Inside a robot's hollow arm, a cable conduit must be held where it slopes out toward the elbow. Design the support for its holder.

Origin: centre of a 45 mm round, milled pad in the arm; x runs toward the elbow, z out of the pad. The pad has M4 threads at x ±15 on the centreline, and one at x 0, y −10, for a cable clip that shares the support. The holder is 24 mm long and 41 wide; its foot, 29 wide, is centred at x 74, z 16, and rises at 48° toward the elbow. Its two M4 screws are 12 mm apart along the slope and come from above; once the support is in the arm, there is no access behind. The channel is 87 mm wide, but 73 between two bosses for the cover's screws at x 74. A roof closes it 63 mm above the pad. A 50 mm hand hole lies over the pad. The support goes in with its holder on, by a notch in the roof that starts at x 46 and widens from 55 mm at x 60 to 72 at x 112, where the roof ends. Allow 100 N on the conduit in any direction, 45 mm from the pad's edge at worst. Quantity: 400 yearly.

The holder needs a sloping seat beyond the edge of a small pad. One strip with one bend gives it: S355, 4 mm thick, laser-cut, bent and zinc-plated.

The strip is 44 mm wide, which carries the 41 mm holder, passes the notch and leaves 14.5 mm on each side between the bosses. Its flat part starts 22 mm behind the pad's centre and runs to the bend at 65 mm. From there a 44 mm ramp rises at 48°, with a 4 mm inside radius.

At the pad's edge, 100 N gives 100 × 45 = 4,500 N mm. The section modulus is 44 × 4² / 6 = 117 mm³, so stress is 38 MPa. A pull off the pad bends the strip most at the front screw, 7.5 mm further in: 100 × 52.5 = 5,250 N mm. Beside the 4.5 mm hole the modulus is 39.5 × 4² / 6 = 105 mm³, so stress is 50 MPa, far below the steel's yield of 355 MPa.

Nuts behind the ramp would be out of reach in the arm, so it is tapped M4; 4 mm gives nearly six turns. Three clearance holes in the flat part take the pad screws and the clip's screw, all within reach of the hand hole.

The part in FreeCAD (millimetres):

```python
"""Upper conduit bracket."""

import math
import FreeCAD as App
import Part
from FreeCAD import Vector


def polar(radius, angle):
    return radius * math.cos(math.radians(angle)), radius * math.sin(math.radians(angle))


def rounded(shape, x, z, radius):
    """The shape with its edge along y through (x, z) rounded."""
    edges = [e for e in shape.Edges if (e.CenterOfMass - Vector(x, 0, z)).Length < 1e-3]
    return shape.makeFillet(radius, edges)


CLEARANCE = {3: 3.4, 4: 4.5, 5: 5.5, 6: 6.6, 8: 9, 10: 11, 12: 13.5, 16: 18}
HOLDER_HOLES = (-6, 6)
SCREW_SIZE = 4

# A strip that is screwed flat on a pad in the lower arm, and bent up to a ramp for a conduit holder.
flat = 65
slope = 48
span = (-22, 22)
holder = (18, 0)  # up the ramp, across it
clip = 10  # how far the cable clip's screw lies to the side; on the upper bracket, toward -y
BRACKET_THICK = 4
BRACKET_TAIL = 22
BRACKET_RAMP = 44

t = BRACKET_THICK
(run, rise), (back, up) = polar(BRACKET_RAMP, slope), polar(t, 90 + slope)
inner = flat - t * math.tan(math.radians(slope / 2))
points = [
    (-BRACKET_TAIL, 0),
    (flat, 0),
    (flat + run, rise),
    (flat + run + back, rise + up),
    (inner, t),
    (-BRACKET_TAIL, t),
]
profile = Part.makePolygon([Vector(x, span[0], z) for x, z in points + points[:1]])
bracket = Part.Face(profile).extrude(Vector(0, span[1] - span[0], 0))
bracket = rounded(bracket, flat, 0, 2 * t)
bracket = rounded(bracket, inner, t, t)

# clearance holes for the bracket's screws and the cable clip's screw
holes = [
    Part.makeCylinder(CLEARANCE[SCREW_SIZE] / 2, t + 2, Vector(x, y, -1))
    for x, y in [(-15, 0), (15, 0), (0, -clip)]
]

# threaded holes for the conduit holder, square to the ramp
on_ramp = App.Placement(Vector(flat, 0, 0), App.Rotation(Vector(0, 1, 0), -slope))
for u in HOLDER_HOLES:
    hole = Part.makeCylinder(SCREW_SIZE / 2, t + 2, Vector(holder[0] + u, holder[1], -1))
    holes.append(hole.transformed(on_ramp.toMatrix()))

result = bracket.cut(holes)
Part.show(result)
```
